A soft silicone muscle pushes a thin bar at each end, and the bar needs something to push against. Your piece goes between.

The muscle's end is a wound oval, about 3.6 × 4.3 mm, with a hole of about 0.85 × 1.7 mm in the middle. A carbon cap, 4.4 mm across and 0.09 mm thick, is glued over it. The bar is 0.15 mm thick and 1.25 mm high. It stands upright on the cap, 0.2 mm in front of its centre, and a tongue 1.05 mm high runs on through the cap. Thrust is up to 0.36 N at 400 Hz.

The cap is live at up to 1800 V. A bare carbon link, 1.25 mm high, travels with it, its end 0.55 mm out from the cap's face. At full travel fixed posts come within 0.31 mm of that face; leave at least 0.2 mm free. The 0.31 mm is for a muscle of nominal length; the longest is 0.15 mm over, half of it at each end. Quantity: 80 a year. It rides on the moving end, so mass hurts.

It has to insulate, spread a line load and take almost no room. Glass-epoxy sheet of 0.075 mm, cut by laser, does all three. With 0.01 mm of glue under it, 0.31 − 0.085 leaves about 0.23 mm to the posts. On the longest muscle it is 0.075 mm less: 0.15 mm, which misses the 0.2 mm by 0.05. So the muscle's designer is asked to have each muscle measured before its caps go on, and to pass only those up to 0.05 mm over length: 0.31 − 0.085 − 0.025 keeps 0.2 mm. Longer ones are rejected, so some spares have to be wound.

The bar presses over the muscle's hole, where the thin cap has nothing behind it. At 2.6 mm diameter the disc reaches 1.3 mm from the centre, past the hole's 0.85 mm half-height, so the thrust passes into silicone all round.

The same diameter hides the live cap from the carbon link. A spark would have to go round the disc's edge, over 0.8 mm instead of 0.55. That holds only while the bar's slot is sealed, for it opens onto the cap right beside the link: run a 0.35 mm fillet of glue along both sides of the bar. It is laid on once the bar is in, so the model below shows the disc without it.

One slot, 0.17 × 1.07 mm, lies 0.2 mm off centre. It takes the bar's tongue with 0.01 mm of glue a side, and the tongue then lines the disc up with the cap. The bar is higher than the slot, so its shoulders stop on the disc.

The part in CadQuery (millimetres):

```python
"""Connector disc. Spreads the bar's thrust over the middle of the cap, and covers the live cap toward the carbon link.

Drawn flat, with its origin on the cap's centre line: x to the rear, y up.
"""

import cadquery as cq

GLUE = 0.01  # a cyanoacrylate bond line; the fits need an ultraviolet laser, which holds this
FACE_SHEET, FLEXURE_FILM = 0.09, 0.025
BOND_PLY = 0.0125  # sheet adhesive; the carbon link is two carbon faces bonded to a film between them
FACE_OFFSET = FLEXURE_FILM / 2 + BOND_PLY + FACE_SHEET / 2
LAMINATE = 2 * FACE_OFFSET + FACE_SHEET
DISC_SHEET, DISC_DIAMETER = 0.075, 2.6  # at full travel it stays 0.23 off the posts, and 0.2 on the longest muscle passed, 0.05 over length
BAR_SHEET = 0.15
BAR_TENON = 1.05  # through disc and cap
BAR_Y = -(LAMINATE / 2 + GLUE + BAR_SHEET / 2)  # the bar is glued to the front of the carbon link, whose middle lies on the muscle's axis

result = (
    cq.Workplane("XY")
    .circle(DISC_DIAMETER / 2)
    .moveTo(BAR_Y, 0)
    .rect(BAR_SHEET + 2 * GLUE, BAR_TENON + 2 * GLUE)
    .extrude(DISC_SHEET / 2, both=True)
)
```
